A fixed pipe that keeps a sliding tool hose apart from motor leads in a robot's elbow.
- Datum: the floor of a bore in the rear closure, 59.88 mm across and 11 mm deep, which holds the pipe at this end only.
- Inside: a hose ferrule 56 mm across slides between 8 and 203 mm from the datum, with a spring round the hose ahead of it. It must never leave the pipe.
- Outside: a shaft with a 79 mm bore turns 190° each way. Two leads, about 6 mm thick, wind in the gap. Wear film, 0.25 mm thick, lines both walls.
- A bush in the turning forearm begins 242 mm from the datum.
- Front end: takes a bought edge guard.
- Load: only the rubbing of hose and leads. Greasy, dry of water.
- 3,000 a year.

The gap outside and the ferrule inside leave little for the wall. A drawn steel tube of 60 × 57 mm fits both. The 56 mm ferrule slides with 1 mm of play, and (79 − 60) / 2 − 2 × 0.25 = 9 mm remains for 6 mm leads to wind without jamming.

At 220 mm long, the pipe reaches 17 mm past the ferrule's foremost place and stops 22 mm short of the turning bush.

Mild steel S235 is stiff enough at a 1.5 mm wall for a pipe that is held at one end and only rubbed. It is sawn to length. Only the first 12 mm are ground, to 59.8 mm, which leaves 0.08 mm on the diameter for adhesive in the closure's bore. So there is no thread or flange to take room from the leads. Blackening, with the grease, keeps rust off.

The model, in build123d:

```python
"""Casing pipe. Z points forward along it; the datum, the floor of the closure's bore, is at z = 110."""

import math
from dataclasses import dataclass, replace
from build123d import *

LEAD_IN = 0.4
PITCH = {3: 0.5, 4: 0.7, 5: 0.8, 6: 1, 8: 1.25, 10: 1.5, 12: 1.75, 16: 2, 35: 1.5}
OVER = Rot(180, 0, 0)


def sin(degrees):
    return math.sin(math.radians(degrees))


def tan(degrees):
    return math.tan(math.radians(degrees))


def down(z, x=0, y=0):
    """Looks along -Z; its points are (x, -y)."""
    return Pos(x, y, z) * OVER


def point(at, x=0, y=0, z=0):
    return [round(v, 4) for v in (at * Pos(x, y, z)).position]


def outline(corners):
    """A face in XY with its corners rounded."""
    if sum(a[0] * b[1] - a[1] * b[0] for a, b in zip(corners, [*corners[1:], corners[0]])) < 0:
        corners = corners[::-1]
    spots, turns, edges = [Vector(*c[:2]) for c in corners], [], []
    for k, (corner, p) in enumerate(zip(corners, spots)):
        r = corner[2] if len(corner) > 2 else 0
        a, b = (spots[k - 1] - p).normalized(), (spots[(k + 1) % len(spots)] - p).normalized()
        half = a.get_angle(b) / 2
        turns.append((p + a * (r / tan(half)), p + (a + b).normalized() * (r / sin(half) - r), p + b * (r / tan(half))) if r else (p,))
    for turn, following in zip(turns, [*turns[1:], turns[0]]):
        if len(turn) > 1:
            edges.append(Edge.make_three_point_arc(*turn))
        if (turn[-1] - following[0]).length > 1e-6:
            edges.append(Edge.make_line(turn[-1], following[0]))
    if all(edge.geom_type == GeomType.CIRCLE for edge in edges):
        edges = [Edge.make_circle(edges[0].radius, Plane(edges[0].arc_center))]
    return Face(Wire(edges))


def spin(profile, at=Location(), mode=Mode.ADD):
    """Revolves a profile of (radius, z) about Z of a work plane."""
    revolve(at * (Plane.XZ * outline(profile)), Axis(at.position, Plane(at).z_dir), mode=mode)


def stepped(start, outside, inside=(), lead_in=LEAD_IN):
    """The profile of a turned piece from z = start: outside and inside are steps (diameter, up to z). Edges get a lead-in, grooves stay sharp."""
    def side(steps):
        return [(d / 2, z) for (d, end), begin in zip(steps, [start, *(z for _, z in steps)]) for z in (begin, end)]

    corners = side(outside) + side(inside or [(0, outside[-1][1])])[::-1]
    grooves = [z for a, b, c in zip(outside, outside[1:], outside[2:]) if a[0] > b[0] < c[0] for z in (a[1], b[1])]
    profile = []
    for k, corner in enumerate(corners):
        p = Vector(*corner)
        a, b = Vector(*corners[k - 1]) - p, Vector(*corners[(k + 1) % len(corners)]) - p
        if lead_in and p.X and p.Y not in grooves and b.cross(a).Z > 0 and min(a.length, b.length) > 2.2 * lead_in:
            profile += [tuple(p + way.normalized() * lead_in)[:2] for way in (a, b)]
        else:
            profile.append(corner)
    return profile


@dataclass(frozen=True, eq=False)
class Feature:
    at: Location

    def on(self, frame):
        return replace(self, at=frame * self.at)


@dataclass(frozen=True, eq=False)
class Holes(Feature):
    """Drilled holes; tapped to a depth of thread, counterbored to a depth of sink, or reamed. The metal may begin over above the plane."""
    points: list
    d: float
    depth: float
    thread: float = 0
    sink: float = 0
    head: float = 0
    reamed: bool = False
    over: float = 0
    angle: int = 140

    @property
    def tip(self):
        return self.drill / 2 * tan(90 - self.angle / 2)

    @property
    def drill(self):
        return self.d - PITCH[self.d] if self.thread else self.d

    def solids(self):
        steps = [(self.head, self.sink)] * bool(self.sink) + [(self.d, self.thread)] * bool(self.thread) + [(self.drill, self.depth)]
        profile = stepped(-self.over, steps, lead_in=0)
        profile[-2] = (0, self.depth + self.tip)
        hole = Solid.revolve(Plane.XZ * outline(profile), 360, Axis.Z)
        return [self.at * down(0, x, y) * hole for x, y in self.points]

    def threads(self):
        return [{"male": False, "d": self.d, "pitch": PITCH[self.d], "from": point(self.at, x, y), "to": point(self.at, x, y, -self.thread)} for x, y in self.points]


def machine(*features):
    for feature in features:
        if not isinstance(feature, Holes):
            add(feature.solids(), mode=Mode.SUBTRACT)
    if holes := [solid for feature in features if isinstance(feature, Holes) for solid in feature.solids()]:
        add(holes, mode=Mode.SUBTRACT)


CLOSURE_REAR = 108
CLOSURE_WALL = 13
PASSAGE, PIPE_D, PIPE_SEAT, PIPE_START, PIPE_SHOULDER, PIPE_END = 57, 60, 59.8, CLOSURE_REAR + 2, CLOSURE_REAR + CLOSURE_WALL + 1, 330
PIPE_PROFILE = stepped(PIPE_START, [(PIPE_SEAT, PIPE_SHOULDER), (PIPE_D, PIPE_END)], [(PASSAGE, PIPE_END)], 0)


def turned(profile, *features):
    with BuildPart() as part:
        spin(profile)
        machine(*features)
    return part.part


result = turned(PIPE_PROFILE)
```
